A cleaning robot stands on two wheels and a front roller; at its tail a further roller only catches it when it rocks back. Its axle is a fixed steel pin 2 mm across, 14.5 mm above the floor, and the roller must stay 5 mm clear of the floor in normal running. Taken from the axle's middle, the carrier leaves 9.1 mm to each side close to the pin, 6 mm to each side further out, 10.1 mm above and 10.6 mm fore and aft. Dropped on its tail, the robot puts its whole 14 N here. The roller must turn without lubrication among dust and hair, and not mark wooden floors. One per robot, 100,000 a year.

Axle height less clearance gives a radius of 9.5 mm, so the roller is 19 mm across; the carrier's ceiling leaves it 0.6 mm. PA6 runs dry on steel, and the piece is moulded whole, without ball bearings.

The tread is 8.4 mm wide and sits well within the 12 mm slot. The hub is much longer, 17.6 mm, and fills the space beside the pin with 0.3 mm at each end. It keeps the roller central without washers, and keeps the tread off the carrier's walls.

The bore is 2.2 mm in its middle 10.6 mm and opens slightly toward both ends. At 14 N the pressure is 14 / (2 x 10.6), under 1 MPa.

The tread is crowned, 1.2 mm lower at its edges, so no sharp edge meets the floor when the robot turns. A 2 mm web joins rim and hub and keeps thick sections out of the moulding.

The part in CadQuery (millimetres):

```python
"""Rear roller, built about its axle's middle; the axle is z here, and lies level in the robot."""

import cadquery as cq

PIN_RUN = 2.2
ROLLER_D = 19
ROLLER_W = 8.4
SECTION = "XZ"  # revolved sections are drawn as radius and height
hub_d = 4.2
hub_l = 17.6

r, half = ROLLER_D / 2, ROLLER_W / 2
side = [(r - 1.2, half), (r - 2.6, half), (r - 2.7, 1), (hub_d / 2 + 0.15, 1), (hub_d / 2, hub_l / 2),
        (PIN_RUN / 2 + 0.08, hub_l / 2), (PIN_RUN / 2, 0.3 * hub_l)]

result = (
    cq.Workplane(SECTION)
    .moveTo(r - 1.2, -half)
    .threePointArc((r, 0), (r - 1.2, half))
    .polyline([*side, *[(x, -z) for x, z in side[::-1]]])
    .close()
    .revolve(360, (0, 0, 0), (0, 1, 0))
)
```
